When the valve's gate reaches its port, two bars must stop it there while the carriage runs on 4.2 mm and lifts it. Allow 1.5 mm more for adjustment.

Datum: the carriage plate's centre and back. The bar slides on two 6 mm axles at x = ±14, z = 8.5, in a trench 5.4 mm wide with its floor at z = 2.5. Ahead of x = −38 it must pass between the plate at z = 13.8 and the gate at z = 21.2. It meets the case's end wall at x = −70.1. It holds the gate by two 5 mm pins, 28 mm apart about x = −6.6, which rise from z = 18.5 to 20.25; above them is room to z = 23. A spring, 7.4 mm inside and 29 mm long, pushes it forward from x = 51, z = 9.

Each bar takes about 210 N, in high vacuum without ordinary grease. We build 600 a year.

Every contact lies in one plane, so the bar is a flat profile: 5 mm plate of 17-4PH, laser-cut. It is aged hard against wear, because it slides on steel axles and pins with no grease. Hardness alone doesn't keep it from galling: the axles and pins are stainless too, and a pin slides up the dog under the full 210 N, dry and in vacuum. So the dog's milled faces and the slots get a sputtered film of molybdenum disulphide, about 1 µm thick, after ageing and milling; it takes next to nothing from the gaps. The slots are polished first, because so thin a film would soon wear off the laser's ridges.

Two slots, 6.1 mm wide, allow 5.7 mm of travel: the 4.2 mm of lift and the 1.5 mm reserve. Their rear ends rest on the axles until the nose meets the wall.

The nose is 6 mm high, from z = 14.5 to 20.5, to pass between plate and gate. In its 30 mm² section the 210 N is only 7 MPa, and on the 1 mm flat of its rounded tip 42 MPa. Behind it the bar drops to z = 3, so that it surrounds the axles.

The dog between the gate's pins is 22.94 mm long in a 23 mm gap. It reaches z = 22.5 and so still holds the pins when they have risen. The laser leaves 0.25 mm on each of its faces, milled to hold the length within 0.02 mm. A 5 × 5 mm finger, 7.1 mm over its corners, guides the spring from inside.

CAD program (OpenSCAD, mm):

```openscad
// Carriage bar. Slides on two axles. Its nose stops it at the end of the case, its dog stands between two gate pins, its tail carries a spring.
// Drawn lying flat: y here is the height z above the carriage plate's back, and z here is the bar's thickness.
// The dog's milled faces and the polished slots carry 0.001 mm of sputtered molybdenum disulphide, not drawn.

$fn = 96;

CASE_END = -68;
RIM_T = 3;
LEDGE = 1.5;
INNER_END = CASE_END + LEDGE + RIM_T;
PIN = 6;
AXLE_X = 14;
AXLE_Z = 8.5;
PAD_Z = 14;
SIDES = [1, -1];
GATE_PIN = 5;
GATE_PIN_Z = 4.5;
LINK_L = 12;
RISE = PAD_Z + GATE_PIN_Z - AXLE_Z;
FOLD = sqrt(pow(LINK_L, 2) - pow(RISE, 2));  // how far the folded gate leads the carriage plate
LIFT = 1.75;
LOCK_ANGLE = acos((RISE + LIFT) / LINK_L);
SHUT_X = LINK_L * sin(LOCK_ANGLE);  // the carriage plate's place when locked, from the port's centre
OVERRUN = FOLD - SHUT_X;  // its travel after the bars have stopped
BAR_TRAVEL = OVERRUN + 1.5;  // with 1.5 mm in reserve for adjustment
BAR_T = 5;
NOSE_Z = 14.5;
NOSE_H = 6;
BAR_Z = 3;
BAR_TOP = 15.5;
DOG_TOP = 22.5;
BAR_X = -24;
TAIL_X = 22;
GUIDE_L = 20;
GUIDE_H = 5;
BAR_SLOT = PIN + 0.1;
DOG_L = 2 * AXLE_X - GATE_PIN - 0.06;
SPRING_Z = 9;

function xy(c) = [c[0], c[1]];
function unit(v) = v / norm(v);

// The arc that rounds corner c between its neighbours a and b.
function rounded(a, c, b, radius) =
    let (
        u = unit(a - c),
        v = unit(b - c),
        half = acos(u * v) / 2,
        centre = c + unit(u + v) * radius / sin(half),
        from = c + u * radius / tan(half) - centre,
        start = atan2(from[1], from[0]),
        sweep = sign(cross(v, u)) * (180 - 2 * half),
        steps = ceil($fn * abs(sweep) / 360)
    )
    [for (i = [0:steps])
        centre + radius * [cos(start + sweep * i / steps), sin(start + sweep * i / steps)]];

// A flat face through [x, y] or [x, y, radius] corners.
module outline(corners) {
    n = len(corners);
    polygon([
        for (i = [0:n - 1])
            let (c = corners[i])
            each len(c) == 3
                ? rounded(xy(corners[(i + n - 1) % n]), xy(c), xy(corners[(i + 1) % n]), c[2])
                : [c]
    ]);
}

// A slot along x, centred on the origin.
module slot(travel, width) {
    hull()
        for (side = SIDES)
            translate([side * travel / 2, 0])
                circle(d = width);
}

BAR_SLOTS = [for (a = SIDES) [a * AXLE_X - BAR_TRAVEL / 2, AXLE_Z]];
stock = 0;

nose = INNER_END - FOLD;
dog = DOG_L / 2 + stock;
top = NOSE_Z + NOSE_H;

module bar() {
    linear_extrude(height = BAR_T)
        difference() {
            outline([
                [nose, NOSE_Z, 2.5],
                [BAR_X - 10, NOSE_Z, 2],
                [BAR_X, BAR_Z, 2],
                [TAIL_X, BAR_Z],
                [TAIL_X, SPRING_Z - GUIDE_H / 2],
                [TAIL_X + GUIDE_L, SPRING_Z - GUIDE_H / 2, 1],
                [TAIL_X + GUIDE_L, SPRING_Z + GUIDE_H / 2, 1],
                [TAIL_X, SPRING_Z + GUIDE_H / 2],
                [TAIL_X, BAR_TOP],
                [dog - FOLD, BAR_TOP],
                [dog - FOLD, DOG_TOP],
                [-dog - FOLD, DOG_TOP],
                [-dog - FOLD, BAR_TOP],
                [BAR_X - 4, BAR_TOP, 2],
                [BAR_X - 9, top, 2],
                [nose, top, 2.5]
            ]);
            for (place = BAR_SLOTS)
                translate(place)
                    slot(BAR_TRAVEL, BAR_SLOT);
        }
}

bar();
```
